Design the arm that joins a welding gun's steel swivel ring to the block that carries its hanger. The ring is 266 mm outside and 20 mm wide. The block's flat face stands 173 mm from the ring's axis; it is 93 mm high, centred on the axis, and begins level with the ring's front face. A clamp bar lies against that same face from 20.5 mm behind the front, so the arm must end before it. The hung gun pulls with up to 880 N in any direction across the arm, which bends it with 130 N m at the block and 95 N m at the ring. 200 a year, indoors.

The arm is a short cantilever between two steel pieces, and both ends can be welded. At 200 a year a laser-cut profile in 20 mm S235 needs no tool, and only its weld bevels are machined. 20 mm matches the ring's width and stays 0.5 mm clear of the clamp bar.

At the block it is 42 mm high. When the pull runs along the ring's axis, the plate bends over its thin side: 42 × 20² / 6 = 2,800 mm³, and 130 N m gives 46 MPa. That is a fifth of the steel's yield, which leaves room for the welds.

Towards the ring the profile flares to 58 mm through a 10 mm radius. This spreads the weld along the rim, so that the ring is pulled over a longer arc. The end is cut to the ring's own 133 mm radius and fits without a gap to fill.

Fillets alone would be too weak. The arm lies flush with both faces of the ring and with the block's front, so a fillet finds no corner there. At the ring only the upper and lower edges would take one, each 20 mm long. With a 3.5 mm throat that is 2 × 3.5 × 20² / 6 = 467 mm³, and 95 N m would give 204 MPa, close to the steel's yield. So both faces of the arm have a bevel of 6 mm × 45° at both ends, welded full and ground flush, which also keeps the clamp bar's place free. If 4 mm of each bevel's depth counts, the block's end has 42 × (20³ − 12³) / (6 × 20) = 2,195 mm³, and 130 N m gives 59 MPa. Across the 42 mm it has 2 × 4 × 42² / 6 = 2,352 mm³, which gives 55 MPa. A slanting pull puts at most √(59² + 55²) = 81 MPa on a corner, about a third of the yield. The ring's end has a longer weld and a smaller moment.

The part in CadQuery (millimetres):

```python
"""Ring lug."""

import cadquery as cq


def mirrored(half):
    """An outline from its half on the side of +u."""
    return half + [(-u, v) for u, v in reversed(half)]


RING_D, RING_BORE, RING_W = 266, 220, 20
MOUNT_Y = -173
LUG_H = 42
FLARE_Y, FLARE_R = -140, 10
LUG = mirrored([(LUG_H / 2, MOUNT_Y), (LUG_H / 2, FLARE_Y), (LUG_H / 2 + 8, -132), (LUG_H / 2 + 8, -RING_BORE / 2)])  # it flares into the ring's rim
WELD_BEVEL = 6  # at 45 degrees, on both faces at both ends; welded full and ground flush

lug = (
    cq.Workplane("YZ")
    .polyline([(y, z) for z, y in LUG])
    .close()
    .extrude(RING_W)
    .edges("|X")
    .filter(lambda e: abs(e.Center().y - FLARE_Y) < 0.1)
    .fillet(FLARE_R)
)
lug = lug.cut(cq.Workplane("YZ").circle(RING_D / 2).extrude(RING_W))
lug = lug.faces("<Y").edges("|Z").chamfer(WELD_BEVEL)  # at the block

bevel_r = RING_D / 2 + WELD_BEVEL
for x, way in ((0, 1), (RING_W, -1)):  # along the ring's rim
    cone = cq.Solid.makeCone(bevel_r, 0, bevel_r, cq.Vector(x, 0, 0), cq.Vector(way, 0, 0))
    lug = lug.cut(cq.Workplane(obj=cone))

result = lug
```
